Between two decks of a drone, 132 mm apart, this cover closes the rear of the body, lets warm air out and carries the arming button. Measured from the centreline and forward from the decks' rear edge, which is 124 mm wide, both decks have M3 clearance holes at ±48 mm, 14 mm forward, and on each side the flank of a rear arm's root block, swept back by 32°, passes the point 85 mm out and 65 mm forward. The block fills the top 48 mm between the decks; under it stands a pylon of the same width, with an open pocket milled into its flank. The button has a 12 mm barrel, a 14 mm head and 23 mm of depth behind the panel; the frame carries all flight loads, the craft flies on dry days only, and 60 are needed a year.

No flight load passes through this cover, so weight and access decide. It is printed in PA12 with 1 mm side walls and a 2 mm back, without a tool.

One flat back, 116 mm wide, stands 4 mm inside the decks' edge. From its corners two side walls run forward to the arm blocks' flanks and stop 0.3 mm short of them, so the shell slides in from behind after the arms are fitted. It is 131.5 mm high, which leaves 0.25 mm of play at each end: a print of this size can come out 0.4 mm over, and at the full 132 mm between the decks it would then not go in.

Walls this thin cannot hold a thread. Four blocks, 9 mm wide and 10 mm high, therefore stand at top and bottom against the back wall, each with a 4 mm hole for a melted-in M3 insert.

The button's 12.4 mm hole lies 99 mm above the lower deck. Below it, six slots of 70 × 3.5 mm let the air out. Open slots are acceptable because the craft stays out of the rain. So are the gaps that stay below the blocks, where each side wall ends across the pylon's open pocket: 6.5 mm wide, and about 25 mm near the top.

The back wall is 2 mm thick, because 1 mm is too soft for the button. Taken roughly as a plate 116 mm square, supported at its edges, with a modulus of 1,700 MPa and so a stiffness of 169 N mm, a 1 mm wall would bow by 0.0116 × 5 N × (116 mm)² / 169 N mm = 4.6 mm under a press of 5 N, by the formula for small bows. So far beyond its own thickness such a wall also stretches, which would hold it to roughly half of that, still too much under a button. At 2 mm the same formula, which holds for so small a bow, gives an eighth, about 0.6 mm. The second millimetre lies on the inside and weighs 13 g.

The model, in FreeCAD:

```python
"""Tail shell, drawn in its place on the craft: forward is -y, the decks' rear edge lies at y = 218 and the lower deck's upper face at z = 326."""

import FreeCAD as App
import Part
from FreeCAD import Vector

INSERT_HOLE = 4
BLOCK = 48
FRONT_Z, REAR_Z = 350, 434  # arm axes
FLOOR_Z = FRONT_Z - BLOCK / 2  # the lower deck's upper face
TOP_Z = REAR_Z + BLOCK / 2
TAIL_X, TAIL_Y = 62, 218
TAIL_SCREWS = [(48, 204), (-48, 204)]
REAR_ROOT, REAR_SWEEP = (174, 180), 32
COVER_T = 1
BACK_T, TAIL_PLAY = 2, 0.25  # the back wall, which carries the button; play at the top and at the bottom, each
TAIL_FROM, BUTTON_Z = -90, 425
LOUVRES, LOUVRE_Z, LOUVRE_PITCH, LOUVRE = 6, 370, 9, (70, 3.5)
BUTTON_BARREL = 12  # barrel thread, major diameter

REAR_ARM = App.Placement(Vector(*REAR_ROOT, REAR_Z), App.Rotation(Vector(0, 0, 1), REAR_SWEEP))
TAIL_BACK = TAIL_Y - 4


def make_louvre(z):
    """A slot with round ends through the back wall."""
    length, height = LOUVRE
    r = height / 2
    x = length / 2 - r
    y = TAIL_BACK
    a, b = Vector(-x, y, z - r), Vector(x, y, z - r)
    c, d = Vector(x, y, z + r), Vector(-x, y, z + r)
    edges = [
        Part.LineSegment(a, b).toShape(),
        Part.Arc(b, Vector(x + r, y, z), c).toShape(),
        Part.LineSegment(c, d).toShape(),
        Part.Arc(d, Vector(-x - r, y, z), a).toShape(),
    ]
    return Part.Face(Part.Wire(edges)).extrude(Vector(0, -BACK_T, 0))


def make_tail_shell():
    """Closes the rear of the body."""
    low, high = FLOOR_Z + TAIL_PLAY, TOP_Z - TAIL_PLAY
    start = REAR_ARM.multVec(Vector(TAIL_FROM, BLOCK / 2 + 0.3, 0))
    start.z = low
    corner = Vector(TAIL_X - 4, TAIL_BACK, low)

    # the side wall's outward normal, and the arm's direction, along which the wall ends
    out = Vector(corner.y - start.y, start.x - corner.x, 0).normalize()
    along = REAR_ARM.Rotation.multVec(Vector(1, 0, 0))
    inner_start = start - along * (COVER_T / out.dot(along))
    inner_y = TAIL_BACK - BACK_T
    inner_x = start.x - (COVER_T + out.y * (inner_y - start.y)) / out.x
    inner_corner = Vector(inner_x, inner_y, low)

    half = [inner_corner, inner_start, start, corner]
    outline = half + [Vector(-p.x, p.y, p.z) for p in reversed(half)]
    walls = Part.Face(Part.makePolygon(outline + [outline[0]])).extrude(Vector(0, 0, high - low))

    blocks, holes = [], []
    for x, y in TAIL_SCREWS:
        depth = 2 * (TAIL_BACK - y) - COVER_T
        for block_z, hole_z in [(high - 10, high - 8), (low, low)]:
            blocks.append(Part.makeBox(9, depth, 10, Vector(x - 4.5, y - depth / 2, block_z)))
            holes.append(Part.makeCylinder(INSERT_HOLE / 2, 8, Vector(x, y, hole_z)))

    holes.append(Part.makeCylinder(BUTTON_BARREL / 2 + 0.2, BACK_T, Vector(0, TAIL_BACK, BUTTON_Z), Vector(0, -1, 0)))
    for i in range(LOUVRES):
        holes.append(make_louvre(LOUVRE_Z + (i - (LOUVRES - 1) / 2) * LOUVRE_PITCH))

    shell = walls.multiFuse(blocks).removeSplitter()
    return shell.cut(holes).removeSplitter()


result = make_tail_shell()
Part.show(result)
```
